A small generator on the main shaft feeds the big rotor's field without brushes. Needed is the iron core of its rotating part.

- It turns inside eight fixed poles with a bore of 222 mm and a length of 50 mm. The air gap is 1 mm.
- The shaft seat is 90.08 mm and has no keyway.
- The winding is three-phase, of 1.4 mm wire fed in strand by strand. Each bundle is 8 mm wide and 21 mm deep, inside a 0.5 mm paper liner. The liner is then folded over the wire and closes the slot's mouth, so that no single strand gets out.
- Output is 60 V and 50 A after the rectifier, at 1,800 rpm.
- The core itself must hold the wire in at 2,250 rpm.
- Cooling air from outdoors passes over it.
- One per generator, 300 a year.

Eight poles at 1,800 rpm reverse the flux in this core at 120 Hz, so it is stacked from 0.5 mm electrical steel, M400-50A. The bore is ground after stacking, and the core is enamelled.

The outside is 220 mm, for the 1 mm gap. I use 24 slots: one for each phase under each pole. They are 9 × 22 mm, to take the bundle in its liner. The teeth are 13 mm wide at their narrowest, and 40 mm of iron remains between slot and shaft.

Each slot opens through a 3 mm mouth, wide enough for 1.4 mm wire. The lips beside it are 3 mm thick. Even solid copper would pull with only 8 N per mm of length at 2,250 rpm, which bends the lips with 4 × 1.5 × 6 / 3² = 4 MPa.

The torque is 3,000 W / 188 rad/s = 16 N·m. At a friction of 0.12, each MPa of grip holds 76 N·m, so the 0.08 mm shrink fit needs no key.

CAD program (build123d, mm):

```python
"""Exciter armature."""

from build123d import *

CUT = Mode.SUBTRACT
SLOT_LIP = 3
EXCITER_SEAT = 90
EXCITER_LENGTH = 50
EXCITER_ROTOR_D = 220
EXCITER_SLOTS = 24
EXCITER_SLOT = (9, 22)

(width, depth), r = EXCITER_SLOT, EXCITER_ROTOR_D / 2
with BuildPart() as core:
    with BuildSketch():
        Circle(r)
        Circle(EXCITER_SEAT / 2, mode=CUT)
        with PolarLocations(r - SLOT_LIP - depth / 2, EXCITER_SLOTS):
            Rectangle(depth, width, mode=CUT)
        with PolarLocations(r, EXCITER_SLOTS):
            Rectangle(3 * SLOT_LIP, 3, mode=CUT)
    extrude(amount=EXCITER_LENGTH)

result = core.part
```
